This housing bolts a robot's servo motor to its joint, and holds the front bearing, seal and brake. Stations are mm behind the mounting face; angles run from horizontal, seen from behind.

- Joint: 114.3 mm bore, over 3 mm deep; four M12 on a 200 circle at 45°; room 174 square, open above for the connector and the lifting eye.
- Seal: 90 across, station -2 to 5.
- Bearing: 80 across, 10 to 28, 73 shoulder. A 100 mm plate holds it with three M4 at radius 45, from 45°.
- Brake: 136 across, seated at 35; three M5 at radius 61.5, from 105°.
- Stator ring: meets it at 53 with a 159.92 spigot, 3.5 long, and a 1.5 mm O-ring; four M6 from the front at radius 90, from 61.5°.
- Connector: top seat 87.5 above the axis, station 37.5; M3 on an 18.3 square.
- One M8 lifting eye.
- Bearing load 2,690 N; torque 76 N m; about 100 °C.
- 20,000 a year.

The bearing must stay a close fit at 100 °C. An aluminium bore would grow some 0.06 mm more than the 80 mm ring, so I use cast iron. It is sand-cast with the flask parting at the flange face, 1° of draft outside and 2° in the pockets, and 2.5 mm of stock on the end faces and the pilot. The 160 mm register for the stator ring has about 1.6 mm a side.

The flange is 10 mm thick, spot-faced to 8.5 under the bolts. Behind it the body is an octagon with four ears. Without them the M6 holes at radius 90 would break through the sloping sides.

A hub round the bearing ends at station 27.8, so the plate touches the bearing's ring 0.2 mm before it touches the hub. The plate's recess is turned to 102 mm, right across the 99 mm cast hub, which leaves no thin fin. Three ribs join hub and wall, and carry the brake's screws straight into both.

CAD program (CadQuery, mm):

```python
"""Front housing. z is the station, and y points up."""

import math
import cadquery as cq

FRAME = 174  # over the flange and the flats of the body
HALF = FRAME / 2
EDGE_R = 3
EAR = 50  # an ear carries each flat on to here, over its flange screw
TIE_R, TIE_ANGLE = 90, 61.5  # flange screws
LEAD_IN = 0.5
SAND_DRAFT, SAND_POCKET_DRAFT, SAND_STOCK = 1, 2, 2.5
SCREWS = {3: (5.5, 2.5, 0.5, 3.4, 6), 4: (7, 3, 0.7, 4.5, 8), 5: (8.5, 4, 0.8, 5.5, 10), 6: (10, 5, 1, 6.6, 11), 8: (13, 6, 1.25, 9, 15)}
PITCH = {d: row[2] for d, row in SCREWS.items()}
CLEAR = {d: row[3] for d, row in SCREWS.items()}
CBORE = {d: row[4] for d, row in SCREWS.items()}
TAP_DRILL = {3: 2.5, 4: 3.3, 5: 4.2, 6: 5, 8: 6.8}
DRILL_POINT = 140
HOUSING_L = 53
FLANGE_T, FLANGE_D, FLANGE_R = 10, 228, 8
MOUNT_R, MOUNT_D = 100, 13.5  # four M12 bolts
SPOT_D, SPOT_AT = 26, 8.5  # seats an ISO 7089 washer
PILOT_D, PILOT_H = 114.3, 3  # h6 register of the 174 frame
TIE_SINK = 6.5
PAD_W, PAD_TOP = 29, HALF + 0.5
FLANGE_BLEND = 2
FRONT_EYE_X, FRONT_EYE_AT, FRONT_EYE_BOSS = -50.5, 19, 9.5
EYE_THREAD = 15  # M8 lifting eye
CAVITY_R, FLOOR_AT, CAST_R = 78.5, 6.5, 3
HUB_R, RECESS_R, HUB_HOLE_D = 49.5, 51, 73  # the retainer's recess is turned right across the cast hub's end, into the ribs
RIB_T, RIB_AT, RIB_BOSS_D = 6, 38, 13
REGISTER_D = 160
REGISTER_L = 4
ORING_ROOM = 2.1
ORING_DEPTH = 1.15
BRAKE_WAY_D = 12
FRONT_BEARING, FRONT_BEARING_AT = (40, 80, 18), 10  # 6208
RETAINER_AT = FRONT_BEARING_AT + FRONT_BEARING[2]
HUB_END_AT = RETAINER_AT - 0.2  # the retainer bears on the outer ring first
RETAINER_R = 45
RETAINER_ANGLE = 45
RETAINER_THREAD = 10
SEAL_D = 90
SEAL_W = 7
SEAL_AT = -2
BRAKE_PLUG = dict(flange=25.4, t=2.5, holes=18.3, d=15.9, pitch=1.06, barrel=14.3, back=4.5)  # MIL-DTL-5015 size 10SL
BRAKE_PLUG_AT = 37.5
BRAKE_THREAD = 6
BRAKE_AT = 35
BRAKE_D = 136
BRAKE_R = 61.5  # the brake's screws
BRAKE_SCREW_ANGLE = 105
BRAKE_SEAT_THREAD = 12


def polar(r, angle):
    return r * math.cos(math.radians(angle)), r * math.sin(math.radians(angle))


def turned(point, angle):
    (c, s), (x, y) = polar(1, angle), point
    return x * c - y * s, x * s + y * c


def lean(height, degrees):
    return height * math.tan(math.radians(degrees))


def corner_points(count, r, first):
    return [polar(r, first + k * 360 / count) for k in range(count)]


def plug_holes(plug):
    return corner_points(4, plug["holes"] / math.sqrt(2), 45)


def profile(points):
    """A half section (r, z) to revolve about z."""
    return cq.Workplane("XZ").polyline(points).close()


def drill_depth(d, thread):
    return thread + 2 * PITCH[d]


def tapped_hole(d, thread):
    """A blind tapped hole that runs down from z = 0."""
    core, depth = TAP_DRILL[d] / 2, drill_depth(d, thread)
    return profile([(0, 0), (d / 2, 0), (d / 2, -thread), (core, -thread), (core, -depth), (0, -depth - lean(core, 90 - DRILL_POINT / 2))]).revolve().val()


def tap(part, plane, points, d, thread):
    """Tapped holes at points of a work plane, down into the part."""
    hole = tapped_hole(d, thread)
    return part.copyWorkplane(plane).pushPoints(points).cutEach(lambda loc: hole.moved(loc), True)


def level(z):
    """A work plane square to the axis; holes run down from it."""
    return cq.Workplane("XY", origin=(0, 0, z))


def top(height, z, x=0):
    """A work plane that faces upward, with its y toward the front."""
    return cq.Workplane(cq.Plane((x, height, z), (1, 0, 0), (0, 1, 0)))


def from_front(part, points):
    """Points on the flange face, for holes that run in from the front; y is reversed on that plane."""
    face = cq.Workplane(cq.Plane((0, 0, 0), (1, 0, 0), (0, 0, -1)))
    return part.copyWorkplane(face).pushPoints([(x, -y) for x, y in points])


def eared_octagon():
    side = lean(HALF, 22.5)
    quarter = [(HALF, side), (EAR, HALF + side - EAR), (EAR, HALF)]
    outline = cq.Wire.makePolygon([cq.Vector(*turned(p, 90 * k)) for k in range(4) for p in quarter], close=True)
    return cq.Workplane(obj=outline.fillet2D(EDGE_R, outline.Vertices())).toPending()


MOUNTS = corner_points(4, MOUNT_R, 45)
TIES = corner_points(4, TIE_R, TIE_ANGLE)
RETAINER_SCREWS = corner_points(3, RETAINER_R, RETAINER_ANGLE)
BRAKE_SCREWS = corner_points(3, BRAKE_R, BRAKE_SCREW_ANGLE)
HOUSING_FRONT_CUT = [(PILOT_D / 2, 0), (PILOT_D / 2, LEAD_IN - PILOT_H), (PILOT_D / 2 - LEAD_IN, -PILOT_H),
                     (SEAL_D / 2 + LEAD_IN, -PILOT_H), (SEAL_D / 2, 2 * LEAD_IN - PILOT_H), (SEAL_D / 2, SEAL_AT + SEAL_W), (HUB_HOLE_D / 2, SEAL_AT + SEAL_W)]
HOUSING_REAR_CUT = [(REGISTER_D / 2 + ORING_ROOM, HOUSING_L), (REGISTER_D / 2 + ORING_ROOM, HOUSING_L - ORING_DEPTH),
                    (REGISTER_D / 2 + 0.3, HOUSING_L - ORING_DEPTH), (REGISTER_D / 2, HOUSING_L - ORING_DEPTH - 0.3), (REGISTER_D / 2, HOUSING_L - REGISTER_L),
                    (BRAKE_D / 2 + LEAD_IN, HOUSING_L - REGISTER_L), (BRAKE_D / 2 + LEAD_IN, RIB_AT), (BRAKE_D / 2, RIB_AT - LEAD_IN), (BRAKE_D / 2, BRAKE_AT),
                    (RECESS_R, BRAKE_AT), (RECESS_R, HUB_END_AT), (FRONT_BEARING[1] / 2 + LEAD_IN, HUB_END_AT), (FRONT_BEARING[1] / 2, HUB_END_AT - LEAD_IN),
                    (FRONT_BEARING[1] / 2, FRONT_BEARING_AT), (HUB_HOLE_D / 2, FRONT_BEARING_AT)]


def front_housing_casting():
    """Sand casting with its machining stock at the pilot, the hub, the pad and the rear end."""
    end, hub_end = HOUSING_L + SAND_STOCK, HUB_END_AT + SAND_STOCK
    flange = cq.Sketch().rect(FRAME, FRAME).circle(FLANGE_D / 2, mode="i").vertices().fillet(FLANGE_R)

    boss_w, boss_h = 2 * FRONT_EYE_BOSS + 16, 30
    eye_boss = cq.Sketch().rect(boss_w, boss_h).vertices().fillet(EDGE_R)
    boss = (
        cq.Workplane("XY", origin=(FRONT_EYE_X - FRONT_EYE_BOSS + boss_w / 2, HALF - boss_h / 2, 0))
        .placeSketch(eye_boss)
        .extrude(FRONT_EYE_AT + FRONT_EYE_BOSS, taper=SAND_DRAFT)
        .faces(">Z").edges().fillet(EDGE_R - 1)
    )

    blend = eared_octagon().offset2D(FLANGE_BLEND).extrude(FLANGE_T)
    blend = blend.union(eared_octagon().extrude(2 * FLANGE_T, taper=SAND_DRAFT))
    foot = blend.faces("|Z").faces(">Z[1]").val().innerWires()[0].Edges()
    blend = blend.newObject(foot).fillet(FLANGE_BLEND)
    blend = blend.intersect(cq.Workplane("XY").placeSketch(flange).extrude(2 * FLANGE_T, taper=SAND_DRAFT))

    floor_r, hub_foot_r = CAVITY_R - lean(end - FLOOR_AT, SAND_POCKET_DRAFT), HUB_R + lean(hub_end - FLOOR_AT, SAND_POCKET_DRAFT)
    room = (
        profile([(0, hub_end), (HUB_R, hub_end), (hub_foot_r, FLOOR_AT), (floor_r, FLOOR_AT), (CAVITY_R, end), (0, end)])
        .revolve()
        .faces("<Z").edges().fillet(CAST_R)
    )
    rib_out, rib_in = CAVITY_R - BRAKE_R + 2, BRAKE_R - HUB_R + 3
    rib_outline = (
        cq.Sketch()
        .circle(RIB_BOSS_D / 2 + 1)
        .push([(rib_out / 2, 0)]).rect(rib_out, RIB_T + 2).reset()
        .push([(-rib_in / 2, 0)]).rect(rib_in, RIB_BOSS_D + 2).reset()
        .clean()
        .vertices(cq.selectors.BoxSelector((2, -RIB_T, -1), (RIB_BOSS_D, RIB_T, 1)))
        .fillet(CAST_R)
    )
    rib = (
        cq.Workplane("XY", origin=(BRAKE_R, 0, FLOOR_AT - 1))
        .placeSketch(rib_outline)
        .extrude(RIB_AT - FLOOR_AT + 1, taper=SAND_POCKET_DRAFT)
    )
    for k in range(3):
        room = room.cut(rib.rotate((0, 0, 0), (0, 0, 1), BRAKE_SCREW_ANGLE + 120 * k))

    pad_y, pad_half = PAD_TOP + SAND_STOCK, (PAD_W + 8) / 2
    pad_top_half = pad_half - 8 / math.tan(math.radians(60))
    pad = (
        cq.Workplane("XY")
        .polyline([(-pad_half, pad_y - 8), (pad_half, pad_y - 8), (pad_top_half, pad_y), (-pad_top_half, pad_y)])
        .close()
        .extrude(end, taper=SAND_DRAFT)
    )
    pilot = cq.Workplane("XY").circle(PILOT_D / 2 + SAND_STOCK).extrude(-PILOT_H - SAND_STOCK)
    return (
        cq.Workplane("XY")
        .placeSketch(flange)
        .extrude(FLANGE_T, taper=SAND_DRAFT)
        .faces(">Z").edges().fillet(CAST_R)
        .union(eared_octagon().extrude(end, taper=SAND_DRAFT))
        .union(blend)
        .union(boss)
        .union(pilot)
        .union(pad)
        .cut(room)
    )


outside = FLANGE_D / 2 + 5
turning = profile([(0, -10), (outside, -10), (outside, 0), *HOUSING_FRONT_CUT, *HOUSING_REAR_CUT[::-1],
                   (outside, HOUSING_L), (outside, HOUSING_L + 10), (0, HOUSING_L + 10)]).revolve()
housing = front_housing_casting().cut(turning)
housing = housing.cut(top(PAD_TOP, HOUSING_L / 2).rect(2 * PAD_W, 2 * HOUSING_L).extrude(2 * SAND_STOCK))
housing = from_front(housing, MOUNTS).cskHole(MOUNT_D, MOUNT_D + 2 * LEAD_IN, 90, FLANGE_T + 1)
housing = housing.cut(level(SPOT_AT).pushPoints(MOUNTS).circle(SPOT_D / 2).extrude(HOUSING_L))
housing = from_front(housing, TIES).cboreHole(CLEAR[6], CBORE[6], TIE_SINK)
housing = tap(housing, level(HUB_END_AT), RETAINER_SCREWS, 4, RETAINER_THREAD)
housing = tap(housing, level(BRAKE_AT), BRAKE_SCREWS, 5, BRAKE_SEAT_THREAD)
housing = tap(housing, top(HALF, FRONT_EYE_AT, FRONT_EYE_X), [(0, 0)], 8, EYE_THREAD)
plug_seat = top(PAD_TOP, BRAKE_PLUG_AT)
housing = housing.copyWorkplane(plug_seat).pushPoints([(0, 0)]).hole(BRAKE_WAY_D, PAD_TOP - CAVITY_R + 3)
housing = tap(housing, plug_seat, plug_holes(BRAKE_PLUG), 3, BRAKE_THREAD)

result = housing
```
